This panel closes the upper side of a hospital robot between floor heights 219 and 294 mm. Lengths run from the robot's middle and widths from its centre line. It meets the end panels at ±325, flush at width 278, and follows a top plate whose edge steps in by 8 mm between ±214. Steel flanges at width 263 offer M4 threads at ±243 and ±291, height 282.5, hidden by bumpers that cover everything above 275 beyond ±217. The bumpers' own flanges lie over the panel there, with their undersides at 290.6. Two 42 x 20 mm lamps shine out at ±252, height 235. At one end, beyond 303, it must hide a scanner's body down to 213 but not its view below. The robot's other side is the same turned half round. It warms from 20 to 50 °C; 2,000 a year.

Because each side has its scanner at the opposite end, one moulding fits both sides when turned half round, and that saves a mould. It is PC-ABS with 3 mm walls, pulled straight outward with 0.6° of draft.

The section is an outer wall with a return along its foot that reaches 20 mm inward. At one end the foot drops to 213 mm as a chin over the scanner.

The wall steps in between the bumpers, by 8 mm at its top edge to follow the top plate and a little more at its foot. Under each bumper it is scooped 12 mm deep, which brings it against the steel flange and sinks the four screws out of sight. The screw holes are slots 7.7 mm high and 12 mm long, round plain 7.5 mm steel sleeves that carry the preload, as the plastic would creep.

Length is 647 mm, leaving 1.5 mm at each end. Warming by 30 K takes 323.5 x 0.00008 x 30 = 0.8 mm of that, and the rest is for moulding scatter. The panel has to slide to use those gaps. Sleeves pressed into round holes would clamp it to the steel, and between ±243 the plastic outgrows the steel by 486 x (0.00008 - 0.000012) x 30 = 1.0 mm, which could bow the middle by up to 14 mm. Hence the slots, and sleeves that measure 3.2 mm under their flanges, 0.2 mm more than the wall, so that the screws don't pinch it. If the panel drifts against one end panel, the gap at its other end takes the growth. At ±291 it needs 0.6 mm for warming and 0.6 mm for moulding scatter, and a sleeve's 5.5 mm bore lets it sit 0.75 mm off its M4 screw: 1.95 mm in all, of the 2.25 mm that the slots give each way. Two tapered windows take the lamp lenses.

The part in OpenSCAD (millimetres):

```openscad
// Side band.

$fn = 96;

HALF_W = 278;
HALF_L = 388;
CORNER_R = 50;
SEAM_Y = 325;
CORNER_Y = HALF_L - CORNER_R;
BAND_Z = 219;
BAND_TOP = 290;
BASE_H = 300;
WALL = 3;
DRAFT = 0.6;
LONG_SEAM = 1.5;  // at each end of a side cover or band, for its scatter and 0.8 of growth when warm
SIDE_GAP = 214;
BAND_FACET = [8, 8];
BAND_LIP = 20;
CHIN_Z = 213;
CHIN_Y = 303;
SCOOP_Z = 254;
SCOOP_DEEP = 12;
SIDE_SCOOP = 305;
LAMP_W = 42;
LAMP_H = 20;
LAMP_R = 5;
LAMP_Z = 235;
SIDE_LAMP = 252;
BUMPER_Z = 275;
BAND_SLOT = [12, 7.7];  // length, height; the panel slides on plain sleeves of 7.5 as it warms
BAND_SCREW_Z = 282.5;
BAND_SCREWS = [-95, -47];  // behind the bumpers
TOP_T = 6;
TOP_Z = BASE_H - TOP_T;
SLOPE = tan(DRAFT);
SIDES = [1, -1];  // the panel's two ends, along y
eps = 0.01;

// A plane is [a point on it, its outward normal].
SIDE = [[HALF_W, 0, 0], [1, 0, 0]];

// A plane and its mirror image, fore and aft.
function paired(plane) =
    [for (s = SIDES) [for (v = plane) [v.x, s * v.y, v.z]]];

// Planes with draft along the edges of an outline (y, z) that runs anticlockwise.
function drafted_edges(outline) = [
    for (i = [0 : len(outline) - 2])
        let (a = outline[i], b = outline[i + 1], run = norm(b - a))
        [[HALF_W, a.x, a.y], [SLOPE, (b.y - a.y) / run, (a.x - b.x) / run]]
];

// What lies at least wall behind each of the planes; over enlarges the block for a cutter.
module faceted(planes, wall = 0, over = 0) {
    difference() {
        translate([-450 - over, -450 - over, -20 - over])
            cube([900 + 2 * over, 900 + 2 * over, 400 + 2 * over]);
        for (plane = planes) {
            way = plane[1];
            translate(plane[0])
                rotate([0, atan2(norm([way.x, way.y]), way.z), atan2(way.y, way.x)])
                    translate([-1500, -1500, -wall])
                        cube([3000, 3000, 1500]);
        }
    }
}

// Turns a profile or solid to face outward at a point on the side.
module facing_side(at) {
    translate(at) rotate([90, 0, 90]) children();
}

// A band reaches the top plate between the bumpers, and ends lower under them.
module band_crown(gap) {
    faceted(drafted_edges([[1, BAND_TOP - 0.5], [-1, BAND_TOP - 0.5]]));
    faceted(drafted_edges([[gap, BAND_Z], [gap, TOP_Z - 0.5], [-gap, TOP_Z - 0.5], [-gap, BAND_Z]]));
}

// The window narrows outward by one degree.
module lamp_window() {
    r = LAMP_R + 0.25;
    x = (LAMP_W + 0.5) / 2 - r;
    y = (LAMP_H + 0.5) / 2 - r;
    hull()
        for (i = [-1, 1], j = [-1, 1])
            translate([i * x, j * y, -WALL - eps])
                cylinder(h = WALL + 2 * eps, r1 = r + eps * tan(1), r2 = r - (WALL + eps) * tan(1));
}

module screw_slot() {
    translate([0, 0, -WALL - eps])
        linear_extrude(WALL + 2 * eps)
            hull()
                for (i = [-1, 1])
                    translate([i * (BAND_SLOT[0] - BAND_SLOT[1]) / 2, 0])
                        circle(d = BAND_SLOT[1]);
}

module side_band_body(wall) {
    wings = paired([[HALF_W, SIDE_GAP, 0], [-BAND_FACET[0], BAND_FACET[1], 0]]);
    difference() {
        union() {
            faceted(concat([SIDE], drafted_edges([[-1, BAND_Z], [1, BAND_Z]])), wall);
            faceted(concat([SIDE], drafted_edges([[-HALF_L, CHIN_Z], [-CHIN_Y, CHIN_Z], [4 - CHIN_Y, BAND_Z]])), wall);  // chin over the scanner
        }
        faceted(concat(wings, [[[HALF_W - BAND_FACET[1], 0, TOP_Z], [-1, 0, 0.06]]]), -wall, over = 1);
        for (s = SIDES)  // scoops under the bumpers
            faceted([
                [[HALF_W - SCOOP_DEEP, 0, 0], [-1, 0, 0]],  // floor
                [[HALF_W, 0, SCOOP_Z], [SCOOP_Z - BUMPER_Z, 0, -SCOOP_DEEP]],  // ramp
                [[HALF_W, s * SIDE_SCOOP, 0], [-0.2, s, 0]],  // ends
                [[HALF_W, s * (SIDE_GAP + 6), 0], [-0.2, -s, 0]]
            ], -wall, over = 1);
    }
}

module side_band_skin() {
    ends = paired([[HALF_W - BAND_LIP, SEAM_Y - LONG_SEAM, 0], [SLOPE, 1, 0]]);
    intersection() {
        side_band_body(0);
        faceted(concat([[[HALF_W - BAND_LIP, 0, 0], [-1, 0, 0]]], ends), over = 1);
        band_crown(SIDE_GAP + 1);
    }
}

difference() {
    side_band_skin();
    side_band_body(WALL);
    for (s = SIDES) {
        facing_side([HALF_W, -s * SIDE_LAMP, LAMP_Z]) lamp_window();
        for (v = BAND_SCREWS)
            facing_side([HALF_W - SCOOP_DEEP, s * (CORNER_Y + v), BAND_SCREW_Z]) screw_slot();
    }
}
```
